We need an identification label for a small servo, 200,000 a year. It goes on the sloped shoulder of the black nylon case. The flat there is 6.4 mm up the slope and 11.0 mm across, with rounded edges all round. Take the centre of that flat as the datum.

The label carries the type's name in print and must stay readable for the life of a model aircraft. It sees fingers, damp air, sunlight and now and then a trace of gear grease. It carries no load, but its corners must not lift when the servo is pushed into a tight foam pocket. An operator places it by hand, so allow for a small error in position.

A label that runs onto a rounded edge starts to peel there, so I keep it inside the flat: 5.9 mm up the slope and 10.2 mm across. Centred, that leaves 0.25 mm at the upper and lower edges and 0.4 mm at each side for the operator's error.

PET film suits damp, grease and handling, where paper would soften. It is 0.1 mm thick, so little edge stands up to catch on the foam. The corners have a radius of 0.6 mm, because a sharp corner is the first to lift. The film is self-adhesive and cut on a steel-rule die, which makes the whole outline in one stroke and needs no other tool.

The part in FreeCAD (millimetres):

```python
"""Label."""

import FreeCAD as App
import Part
from FreeCAD import Vector

LABEL_L, LABEL_W, LABEL_T, LABEL_R = 5.9, 10.2, 0.1, 0.6

label = Part.makeBox(LABEL_L, LABEL_W, LABEL_T, Vector(-LABEL_L / 2, -LABEL_W / 2, 0))
corners = [
    e for e in label.Edges
    if abs(e.Vertexes[0].Z - e.Vertexes[-1].Z) > LABEL_T / 2
]
label = label.makeFillet(LABEL_R, corners)

result = label
Part.show(result)
```
